300 lead screws a year are needed for a small vertical stage. Datum: the face that bears on the first bearing; plus is toward the motor, mm.

- Bearings: two, bore 5, from 0 to 10, inner rings 8.5 outside. A 3.5 spacer and an M5 x 0.5 locknut, 4.7 high, clamp them with 1 N m. The screw must be held against that torque through a 13 mm opening whose outer face is at -2.
- Coupling: bore 4, hub from 19.5 to 25.5. The motor's shaft ends at 29.5.
- Nut: Tr 6 x 2, acetal. Its thread works between -7 and -57.5, and 1.2 further at the upper stop.
- The far end has no bearing.
- Running: 600 rpm, thrust up to 150 N. A stall gives 680 N and 0.4 N m.
- No oil or grease is allowed on the thread.

With oil ruled out, the thread gets a 15 µm PTFE coat and runs dry in the acetal nut. The screw is turned from 303 stainless, which needs no other protection and cuts easily.

The journal end is made first: 5 mm diameter, ground over 11.5 mm for the bearings, then a relief, the M5 x 0.5 thread and a 4 mm tail to 27, which fills the hub and stops 2.5 mm short of the motor's shaft. The lead thread is then cut between that journal and a centre.

A collar, 3 mm long, bears on the first inner ring. It is milled to a 7 mm hexagon, so a box spanner slid over the thread can hold it while the locknut is tightened.

The thread runs to -60, past the nut's last position. Its weakest section is the 3.7 mm run-out by the collar: a stall gives 680/10.8 = 63 MPa of direct stress and 40 MPa of torsion, together about 94 MPa.

CAD program (build123d, mm):

```python
"""Lead screw."""

from math import radians, tan
from build123d import *

LEAD_IN = 0.3
DRILL_POINT = 140
BEARING_BORE = 5
SCREW_D, LEAD = 6, 2
GROOVE_DEPTH, GROOVE_ROOT, FLANK_ANGLE = 1.1, 0.7, 15
SCREW_FREE_END, SCREW_END_CHAMFER = 60, 1.2
COLLAR_D, COLLAR_LENGTH, COLLAR_FLATS = 8, 3, 7  # a box spanner, slid over the thread, holds this hexagon against the locknut
RUN_OUT_D, RUN_OUT_LENGTH = 3.7, 3
JOURNAL_LENGTH, LOCK_RELIEF, LOCK_RELIEF_D = 11.5, 1, 4.2
LOCK_END = 19
TAIL_D, TAIL_END = 4, 27
CENTRE_D, CENTRE_ANGLE = 2, 60


def cone(d, angle=DRILL_POINT):
    """The length of a drill's point."""
    return d / 2 / tan(radians(angle / 2))


def turned(outline):
    """A solid about Z from its (radius, z) outline."""
    with BuildPart() as solid:
        with BuildSketch(Plane.XZ):
            Polygon(*outline, align=None)
        revolve(axis=Axis.Z)
    return solid.part


def helical_cut(section, lead, start, turns):
    """The groove that a section (radius, z) sweeps, turn by turn."""
    with BuildPart() as turn:
        with BuildLine() as path:
            Helix(lead, lead, section[0][0])
        with BuildSketch(Plane.XZ):
            Polygon(*section, align=None)
        sweep(path=path.line, is_frenet=True)
    return [Pos(0, 0, start + k * lead) * turn.part for k in range(turns)]


RUN_OUT_START = -COLLAR_LENGTH - RUN_OUT_LENGTH
JOURNAL_LEAD_IN = (BEARING_BORE - LOCK_RELIEF_D) / 2
LEAD_SCREW_OUTLINE = [
    (0, cone(CENTRE_D, CENTRE_ANGLE) - SCREW_FREE_END), (CENTRE_D / 2, -SCREW_FREE_END),
    (SCREW_D / 2 - SCREW_END_CHAMFER, -SCREW_FREE_END), (SCREW_D / 2, SCREW_END_CHAMFER - SCREW_FREE_END),
    (SCREW_D / 2, RUN_OUT_START), (RUN_OUT_D / 2, RUN_OUT_START), (RUN_OUT_D / 2, -COLLAR_LENGTH), (COLLAR_D / 2, -COLLAR_LENGTH),
    (COLLAR_D / 2, 0), (BEARING_BORE / 2, 0), (BEARING_BORE / 2, JOURNAL_LENGTH - JOURNAL_LEAD_IN), (LOCK_RELIEF_D / 2, JOURNAL_LENGTH),
    (LOCK_RELIEF_D / 2, JOURNAL_LENGTH + LOCK_RELIEF), (BEARING_BORE / 2, JOURNAL_LENGTH + LOCK_RELIEF),
    (BEARING_BORE / 2, LOCK_END - (BEARING_BORE - TAIL_D) / 2), (TAIL_D / 2, LOCK_END), (TAIL_D / 2, TAIL_END - LEAD_IN),
    (TAIL_D / 2 - LEAD_IN, TAIL_END), (CENTRE_D / 2, TAIL_END), (0, TAIL_END - cone(CENTRE_D, CENTRE_ANGLE)),
]
THREAD_FROM = -SCREW_FREE_END - LEAD / 2
THREAD_TURNS = round((RUN_OUT_START + LEAD / 2 - THREAD_FROM) / LEAD)


def lead_groove(root, mouth):
    """The lead thread's groove between two radii."""
    half = GROOVE_ROOT / 2 + abs(mouth - root) * tan(radians(FLANK_ANGLE))
    return [(root, -GROOVE_ROOT / 2), (mouth, -half), (mouth, half), (root, GROOVE_ROOT / 2)]


with BuildPart() as screw:
    add(turned(LEAD_SCREW_OUTLINE))
    with BuildSketch():
        Circle(COLLAR_D)
        RegularPolygon(COLLAR_FLATS / 2, 6, major_radius=False, mode=Mode.SUBTRACT)
    extrude(amount=-COLLAR_LENGTH, mode=Mode.SUBTRACT)
    for turn in helical_cut(lead_groove(SCREW_D / 2 - GROOVE_DEPTH, SCREW_D / 2 + 0.2), LEAD, THREAD_FROM, THREAD_TURNS):
        add(turn, mode=Mode.SUBTRACT, clean=False)

result = screw.part
```
